This part carries the outer ends of three track wheels on a small crawler and ties them to the frame. Datum: the middle axle, where it crosses the belt's centre plane.
- Axles at 0 and ±344 mm along the machine. Each wheel unit is 100 long, centred on the belt, and held by an M10 bolt at its end. The end axles need ±15 of adjustment.
- Wheels are 130 in diameter with rims 26 wide.
- The frame's vertical wall is 99 inboard. Four gussets will brace the joint from above.
- A separate 4 mm inner axle plate stands with its middle 52.4 inboard. Its four tenons, 30 long, come up at ±60 and ±290, to 40 above the axles.
- The drive's mounting plate stands on this part, 40 above the axles.
- The belt runs round the wheels and reaches 75 outboard.
- Load: 450 N upward on any one wheel.
- Wet manure, hosed down. 600 a year.

The part needs an upright plate for the bolts and a level shelf back to the wall, so one 4 mm S235 sheet, laser-cut and folded once, does both. The shelf is 640 long. With 450 N acting 99 mm out, it sees 45 N m at the wall. Spread over 640 × 4 mm that is 26 MPa. An end wheel loads mostly its own end, but even 160 mm of the shelf would see only 104, before the gussets help.

The upright's inner face is 50.4 from the belt's centre. With the inner plate, that leaves 0.8 for a 100 mm wheel unit to slip in before its bolts draw the plates together. The middle axle gets an 11 mm hole and the end axles 11 × 41 slots.

The wheels rise through the shelf, so it has openings 36 wide, 5 clear on each side of the rim. The end openings run out through the shelf's ends. Slots of 4.2 × 30.4 locate the inner plate's tenons for welding. The upright's ends are rounded to 30 and stay inside the belt.

The part in build123d (millimetres):

```python
"""Track beam. The outer axle plate and the shelf that ties it to the wall; x = 0 is the track's middle, y = 0 the middle axle and z = 0 the ground, 90 below the axles."""

from math import atan2, cos, degrees, radians, sin, sqrt
from build123d import *

PLATE = 4
M10_HOLE = 11
HALF_W = 280
TRACK_X = 379
BELT_T = 12
TREAD_H = 13
WHEEL_D = 130
AXLE_Z = WHEEL_D / 2 + BELT_T + TREAD_H
HALF_BASE = 344
BEARING_W = 14
SPACER_L = 24
STACK = 3 * SPACER_L + 2 * BEARING_W  # what the axle's two bolts clamp between the plates
FORK_PLAY = 0.8  # room for the coat and the welding jig's scatter; the bolts draw the plates in
FORK = STACK + FORK_PLAY  # between the inner and the outer plate
BEAM_TOP, BEAM_R, SHELF_L, WHEEL_SLOT = 130, 30, 640, 36
IDLER_TRAVEL = 30
TENON_YS, TENON_L, TENON_PLAY = (-290, -60, 60, 290), 30, 0.2  # they set the inner plate in the shelf


def polar(centre, radius, angle):
    return centre[0] + radius * cos(radians(angle)), centre[1] + radius * sin(radians(angle))


def bearing_to(a, b):
    return degrees(atan2(b[1] - a[1], b[0] - a[0]))


def outline(plane, points):
    """A polygon; a third number rounds its corner."""
    with BuildSketch(plane) as sketch:
        Polygon(*[p[:2] for p in points], align=None)
        for x, y, radius in (p for p in points if len(p) == 3):
            fillet(sketch.vertices().sort_by_distance((x, y, 0))[0], radius)
    return sketch.sketch


def folded(plane, points, t):
    """The section of a folded sheet that lies to the left of the points, with inner radii of one thickness."""
    ways = [bearing_to(a, b) for a, b in zip(points, points[1:])]
    near, far = [points[0]], [polar(points[0], t, ways[0] + 90)]
    for point, before, after in zip(points[1:], ways, ways[1:]):
        turn = (after - before + 180) % 360 - 180
        near.append((*point, 2 * t if turn > 0 else t))
        far.append((*polar(point, t / cos(radians(turn / 2)), before + 90 + turn / 2), t if turn > 0 else 2 * t))
    return outline(plane, near + [points[-1], polar(points[-1], t, ways[-1] + 90)] + far[::-1])


def across(x):
    return Plane.YZ.offset(x)


def level(z):
    return Plane.XY.offset(z)


def axle_plate(x, top):
    """The plate that carries one side of three axles by their M10 bolts: a slot at each end, a hole in the middle."""
    with BuildSketch(across(x)) as sketch:
        with Locations((0, AXLE_Z)):
            SlotCenterToCenter(2 * HALF_BASE + IDLER_TRAVEL, 2 * BEAM_R)
            Rectangle(SHELF_L, top - AXLE_Z, align=(Align.CENTER, Align.MIN))
            Circle(M10_HOLE / 2, mode=Mode.SUBTRACT)
            with Locations((-HALF_BASE, 0), (HALF_BASE, 0)):
                SlotCenterToCenter(IDLER_TRAVEL, M10_HOLE, mode=Mode.SUBTRACT)
    return sketch.sketch


outer, bend = FORK / 2 + PLATE, BEAM_TOP - 2 * PLATE
reach = sqrt((WHEEL_D / 2) ** 2 - (BEAM_TOP - PLATE - AXLE_Z) ** 2) + 12
with BuildPart() as part:
    extrude(axle_plate(FORK / 2, bend), PLATE, dir=(1, 0, 0))
    with BuildSketch(across(FORK / 2)):
        with Locations((0, bend)):
            Rectangle(2 * (HALF_BASE + IDLER_TRAVEL + BEAM_R), PLATE, align=(Align.CENTER, Align.MIN))
    extrude(amount=PLATE, mode=Mode.SUBTRACT)
    extrude(folded(Plane.XZ, [(outer, bend - PLATE), (outer, BEAM_TOP), (HALF_W - TRACK_X, BEAM_TOP)], PLATE), SHELF_L / 2, both=True)
    with BuildSketch(level(BEAM_TOP)):
        SlotOverall(2 * reach, WHEEL_SLOT, rotation=90)
        with Locations((0, -HALF_BASE), (0, HALF_BASE)):
            SlotOverall(2 * reach + IDLER_TRAVEL, WHEEL_SLOT, rotation=90)
        with Locations(*[(-(FORK + PLATE) / 2, y) for y in TENON_YS]):
            Rectangle(PLATE + TENON_PLAY, TENON_L + 2 * TENON_PLAY)
    extrude(amount=-PLATE, mode=Mode.SUBTRACT)

result = part.part
```
